- Sits on a small petrol engine's upright crank; carries the cooling fan and the centrifugal clutch's shoe, and centres the clutch's driven side.
- Datum: the crank's shoulder; heights go up from it.
- Crank: 12 mm shaft; key 4 mm wide, from 3 to 22 mm high, its top 7.5 mm off the axis; M8 thread from 25 to 39 mm, for a nut 13 mm across flats and 9.2 high on a 16 × 1.6 washer.
- Fan: underside at 5 mm, bore 38.4, four M3 screws on a 48 mm circle.
- Clutch shoe: underside at 50 mm, two M4 screws 28 mm apart.
- Pilot bearing 22 × 7 mm for the driven shaft, its top at 49.5 mm. The shoe's gap is only 0.25 mm, so it must run true to the crank.
- 5.4 N m at 9,750 rpm. 100 a year.

The 0.25 mm clutch gap decides the shape. Crank bore and bearing seat can both be bored from the top end at one clamping, so I turn the hub from 6061-T6 bar.

A 38 mm body centres the fan, and a 56 mm flange, 5 mm thick, takes its screws. Above the 12 mm bore a 19 mm bore gives the nut and its washer room. Its upper end leaves a shoulder on which the pilot bearing's outer ring stops.

The keyway is broached through the 12 mm bore's 26 mm of length. At a mean radius of 6.75 mm, 5.4 N m puts 800 N on the key. With 1.5 mm of its height bearing over 19 mm of length, that's 28 MPa, low enough for aluminium.

The tight spot is at the shoe's M4 threads, where only 1 mm of wall is left to the bearing seat.

The model, in CadQuery:

```python
"""Fan hub."""

import cadquery as cq

SIDES = (1, -1)
PITCH = {3: 0.5, 4: 0.7, 5: 0.8, 6: 1.0, 8: 1.25, 10: 1.5}
BEARINGS = {  # bore, outside, width
    "608": (8, 22, 7), "685": (5, 11, 5), "686": (6, 13, 5), "688": (8, 16, 5), "6001": (12, 28, 8), "6002": (15, 32, 9),
    "6800": (10, 19, 5), "6807": (35, 47, 7), "6900": (10, 22, 6)}
TIGHT = 0.01
FAN_HUB_Z = 654
FAN_Z = 659
SHOE_Z = 704
FAN_SCREW_R = 24
SHOE_SCREW = 14


def tap(d, at, depth):
    """A blind tapped hole, downwards from a point; it ends in the drill's point."""
    pilot, drilled = d - PITCH[d], depth + 2 * PITCH[d]
    return (
        cq.Workplane("XZ", origin=at)
        .polyline([(0, 0), (d / 2, 0), (d / 2, -depth), (pilot / 2, -depth), (pilot / 2, -drilled),
                   (0, -drilled - 0.3 * pilot)])
        .close()
        .revolve(360, (0, 0, 0), (0, 1, 0))
    )


KEY_WIDE, KEY_TOP, KEY_LONG = 4, 7.8, 26
PILOT_SEAT = BEARINGS["608"][1] - TIGHT
PILOT_Z = SHOE_Z - 0.5 - BEARINGS["608"][2]
FAN_HUB_PROFILE = [(13, 0), (56, 0), (56, 5), (38, 5), (38, 49.5), (37, 50), (22.6, 50), (PILOT_SEAT, 49.7),
                   (PILOT_SEAT, PILOT_Z - FAN_HUB_Z), (19, PILOT_Z - FAN_HUB_Z), (19, KEY_LONG), (12, KEY_LONG), (12, 0.5)]


def make_fan_hub():
    """Its pilot bearing takes the driven shaft's end, and so centres the clutch's driven side on the shoe."""
    hub = (
        cq.Workplane("XZ")
        .polyline([(d / 2, z) for d, z in FAN_HUB_PROFILE])
        .close()
        .revolve(360, (0, 0, 0), (0, 1, 0))
    )
    keyway = cq.Workplane("XY").box(KEY_TOP, KEY_WIDE, KEY_LONG, centered=(False, True, False))
    fan = (
        cq.Workplane("XY")
        .polarArray(FAN_SCREW_R, 45, 360, 4)
        .circle(3 / 2)
        .extrude(FAN_Z - FAN_HUB_Z)
    )
    hub = hub.cut(keyway).cut(fan)
    for s in SIDES:
        hub = hub.cut(tap(4, (s * SHOE_SCREW, 0, SHOE_Z - FAN_HUB_Z), 12))
    return hub


result = make_fan_hub()
```
